Two bearings on the end of a lead screw are clamped endwise by a locknut. I want one spacer design, used once on each side of the pair.

Measure from the screw's shoulder toward its end. The shoulder is 8 mm in diameter, but the screw's thread groove runs out through it. The journal is 5.004 mm in diameter and 12.2 long; a 0.8 mm relief follows, then M5 x 0.5 for 4 mm. The bearings are 5 mm wide each and must sit fully on the journal. Their inner rings are 7.8 mm outside, and the cage begins at 8.2 mm. The locknut is 2.5 mm thick and about 9 mm over its corners.

Thrust is 400 N at most, on top of a locknut tightened to 1 N m. The screw turns at 1,000 rpm. That is 4,000 spacers a year.

The spacers do two jobs: they give the front ring a whole face in place of a shoulder broken by the thread, and they keep the locknut's corners off the cage.

The length is boxed in. The locknut must stop on thread, past 13 mm, so 10 + 2L has to exceed 13. The bearings must stay on the journal, so 10 + L can't exceed 12.2. I take L = 2, which puts the nut from 14 to 16.5.

The outside is 7.8, level with the inner ring. The bore is 5.1, so it slides over journal and thread.

At 1 N m the nut pulls with about 1,000 N. With the thrust, that is 1,400 N. The spacer's face has 27 mm², but at the shoulder the thread's groove takes away some 40% of it and leaves about 16 mm² to bear. That makes some 90 MPa there, which free-cutting steel bears easily. The rings are parted from bar, then both faces are ground parallel, since a wedge here would tilt the bearings. They are tumbled and blackened.

CAD program (build123d, mm):

```python
"""Journal spacer."""

from build123d import *

SPACER_D, SPACER_BORE, SPACER_L = 7.8, 5.1, 2
UPRIGHT = (Align.CENTER, Align.CENTER, Align.MIN)


def boss(d, z0, z1, mode=Mode.ADD):
    """A round on the axis, from z0 to z1."""
    with Locations((0, 0, min(z0, z1))):
        Cylinder(d / 2, abs(z1 - z0), align=UPRIGHT, mode=mode)


def bore(d, z0, z1):
    """A hole on the axis, from z0 to z1."""
    boss(d, z0, z1, Mode.SUBTRACT)


d = SPACER_D
hole = SPACER_BORE
length = SPACER_L
edge = 0

with BuildPart() as ring:
    boss(d, 0, length)
    bore(hole, 0, length)
    if edge:
        chamfer(ring.edges().filter_by(GeomType.CIRCLE), edge)

result = ring.part
```
